If a robot's base axis overruns, this pin has to stop it. It hangs from the turning frame, 230 mm from the axis, in a blind socket 40 mm wide and 35 mm deep; a 4 mm plate with a 36.6 mm hole is screwed over the socket's mouth. Measured down from that mouth, the pin meets a sliding dog whose top is at 66 mm, and it must pass over fixed lugs at 94 mm. The dog is 25 mm wide and gives way by 38 mm to each side before it jams, and the arm must turn at least 181° before that. The drive's peak of 4,900 N m puts 21 kN on the pin. It hangs in the open, in oily, dusty air. One per robot, 1,500 a year.

The pin is a cantilever, so bending decides. It is 36 mm thick, which passes the plate's hole, and ends 90 mm down, 4 mm above the lugs. It overlaps the dog by 24 mm. With 21.3 kN at the middle of that, 78 mm below the mouth, the stress is 1.66 kN m / 4,580 mm³ = 363 MPa. 42CrMo4 stands that with room to spare; a plain mild steel would bend.

Its radius also sets the angle: 38 − 12.5 − 18 = 7.5 mm past straight behind, or just under 182°.

A 39.96 mm head, 34.8 mm long, fills the socket and rests on the plate, so the pin needs no thread of its own and drops out when the plate is removed. It is turned from bar, rounded by 3 mm at the free end, and zinc plated. A hit at full speed may still bend it; that is to be tested.

CAD program (build123d, mm):

```python
"""Stop pin. It stands on its free end at z = 0, with z up; the socket's mouth is at z = 90."""

import math
from build123d import *

LEAD_IN = 0.5
PLAY = 0.02


def bends(corners):
    """For each corner: its place, its radius and the unit directions to its two neighbours."""
    flat = [Vector(*c[:2]) for c in corners]
    return [(p, c[2] if len(c) > 2 else 0, (flat[k - 1] - p).normalized(), (flat[(k + 1) % len(flat)] - p).normalized())
            for k, (p, c) in enumerate(zip(flat, corners))]


STOP_PIN = [(0, 0), (18, 0, 3), (18, 90), (20 - PLAY, 90), (20 - PLAY, 124.8), (0, 124.8)]
UNIT = {"X": Vector(1, 0, 0), "Y": Vector(0, 1, 0), "Z": Vector(0, 0, 1)}


def spot(axis, level, u, v):
    """The point at that level along the axis; u and v are the other two coordinates in their usual order."""
    return Vector({"X": (level, u, v), "Y": (u, level, v), "Z": (u, v, level)}[axis])


def about(axis, centre=(0, 0)):
    return Axis(spot(axis, 0, *centre), UNIT[axis])


def broken(corners, size=LEAD_IN):
    """An anticlockwise profile with a lead-in chamfer on each square outside corner."""
    out = []
    for corner, (p, radius, back, on) in zip(corners, bends(corners)):
        square = not radius and p.X > 0 and on.cross(back).Z > 0.99
        out += [((p + d * size).X, (p + d * size).Y) for d in (back, on)] if square else [corner]
    return out


def rounds(corners):
    """Each corner as its one point, or as the start, middle and end of its arc."""
    runs = []
    for p, radius, back, on in bends(corners):
        half = math.radians(back.get_angle(on)) / 2
        leg = radius / math.tan(half)
        runs.append([p + back * leg, p + (back + on).normalized() * (radius / math.sin(half) - radius), p + on * leg] if leg > 1e-4 else [p])
    return runs


def sketch(corners, place):
    runs, edges = [[place(p.X, p.Y) for p in run] for run in rounds(corners)], []
    for run, following in zip(runs, runs[1:] + runs[:1]):
        if len(run) == 3:
            edges.append(Edge.make_three_point_arc(*run))
        if (following[0] - run[-1]).length > 1e-5:
            edges.append(Edge.make_line(run[-1], following[0]))
    return Face(Wire(edges))


def profile(corners, axis="Z", centre=(0, 0)):
    """A sketch through the axis, to be revolved."""
    return sketch(corners, lambda r, h: spot(axis, h, centre[0] + r, centre[1]))


def turn(corners, axis="Z", centre=(0, 0), mode=Mode.ADD):
    """Revolves a profile."""
    return revolve(profile(corners, axis, centre), about(axis, centre), mode=mode)


with BuildPart() as pin:
    turn(broken(STOP_PIN))

result = pin.part
```
